In the deck of a moxibustion cart, a round well takes the burner for lighting and snuffing; this part frames the well's mouth, holds the steel liner below it and stops the sprung cover plate. With z = 0 on the deck's upper face, the deck is 3 mm of ABS with a 143 mm opening; the liner's 152 mm flange is drawn up from below by four M3 × 8 screws on a 133 mm circle, with a soft gasket, 6 mm high and 142.5 to 152 mm in diameter, between flange and deck; the cover plate, 121.2 mm across, is pressed up against the part with 10 N, and the burner comes down the axis with a largest diameter of 114 mm. The liner pulls down with up to 55 N, the air carries warm smoke and tar, and the yearly need is 200.

One turned ring does all three jobs. I make it from thick 6061 tube and paint it.

Its bore has to pass the 114 mm burner and still stop the 121.2 mm plate. At 118 mm it leaves 2 mm round the burner and overlaps the plate by 1.6 mm all round.

A 142 mm spigot centres the ring in the deck's opening and reaches down to z = −8.4. The liner's flange seats on its end, metal to metal, which leaves 8.4 − 3 = 5.4 mm for the 6 mm gasket. The screws therefore set a squeeze of 0.6 mm that no fitter can overdo.

On top, a 176 mm foot rests on the deck well outside the opening. Above it the rim widens to 188 mm, 3 mm clear of the deck, with a lower inner ring inside it. The M3 threads are blind, 8 mm deep, and leave over 3 mm of metal above them, so no hole shows from above.

CAD program (FreeCAD, mm):

```python
"""Well rim."""

import math

import FreeCAD as App
import Part
from FreeCAD import Vector

WELL_RIM = 188
WELL_STEP = 150
WELL_BORE = 118
WELL_SPIGOT = 142
WELL_RING = 133
WELL_DROP = 8.4
WELL_HEIGHTS, WELL_FOOT = (3, 4.5, 7.5), 176  # of the gap under the rim, of its inner ring and of its outer ring
PITCH = {2: 0.4, 2.5: 0.45, 3: 0.5, 4: 0.7, 5: 0.8, 6: 1, 8: 1.25, 12: 1.75}
CORE = {2: 1.6, 2.5: 2.05, 3: 2.5, 4: 3.3, 5: 4.2, 6: 5, 8: 6.8, 12: 10.2}
UP = Vector(0, 0, 1)


def polar(r, angle, z):
    return Vector(r * math.cos(math.radians(angle)), r * math.sin(math.radians(angle)), z)


def evenly(count):
    return [180 / count + 360 * k / count for k in range(count)]


def drilled_depth(d, depth):
    """A blind hole is drilled past its thread."""
    return depth + 1.6 * PITCH[d]


def tapped_hole(at, d, depth):
    """A blind hole upwards. Threads are plain, at their major diameter."""
    tip = CORE[d] / 2
    deep = drilled_depth(d, depth)
    thread = Part.makeCylinder(d / 2, depth + 1, at - UP, UP)
    core = Part.makeCylinder(tip, deep, at, UP)
    point = Part.makeCone(tip, 0, tip * math.tan(math.radians(20)), at + UP * deep, UP)
    return thread.multiFuse([core, point])


def profile(*corners):
    """Half the section of a round piece: corners are (diameter, z).

    A third number rounds the square corner, or chamfers it if it is negative."""
    points = [Vector(c[0] / 2, 0, c[1]) for c in corners]
    count = len(points)
    starts, ends, bends = [], [], []
    for i, c in enumerate(corners):
        p = points[i]
        size = c[2] if len(c) > 2 else 0
        before = (points[i - 1] - p).normalize()
        after = (points[(i + 1) % count] - p).normalize()
        a, b = p + before * abs(size), p + after * abs(size)
        starts.append(a)
        ends.append(b)
        if size > 0:
            inward = before + after
            middle = p + inward * (size * (1 - math.sqrt(0.5)))
            bends.append(Part.Arc(a, middle, b).toShape())
        elif size < 0:
            bends.append(Part.LineSegment(a, b).toShape())
        else:
            bends.append(None)

    edges = []
    for i in range(count):
        if bends[i]:
            edges.append(bends[i])
        edges.append(Part.LineSegment(ends[i], starts[(i + 1) % count]).toShape())
    return Part.Face(Part.Wire(edges))


section = profile((WELL_BORE, -WELL_DROP), (WELL_SPIGOT, -WELL_DROP, -0.5), (WELL_SPIGOT, 0), (WELL_FOOT, 0),
                  (WELL_FOOT, WELL_HEIGHTS[0]), (WELL_RIM, WELL_HEIGHTS[0], -0.5),
                  (WELL_RIM, WELL_HEIGHTS[2], 2), (WELL_STEP, WELL_HEIGHTS[2], -0.5),
                  (WELL_STEP, WELL_HEIGHTS[1]), (WELL_BORE, WELL_HEIGHTS[1], 1))
holes = [tapped_hole(polar(WELL_RING / 2, a, -WELL_DROP), 3, 8) for a in evenly(4)]

piece = section.revolve(Vector(0, 0, 0), UP, 360)
piece = piece.cut(holes)

result = piece
Part.show(result)
```
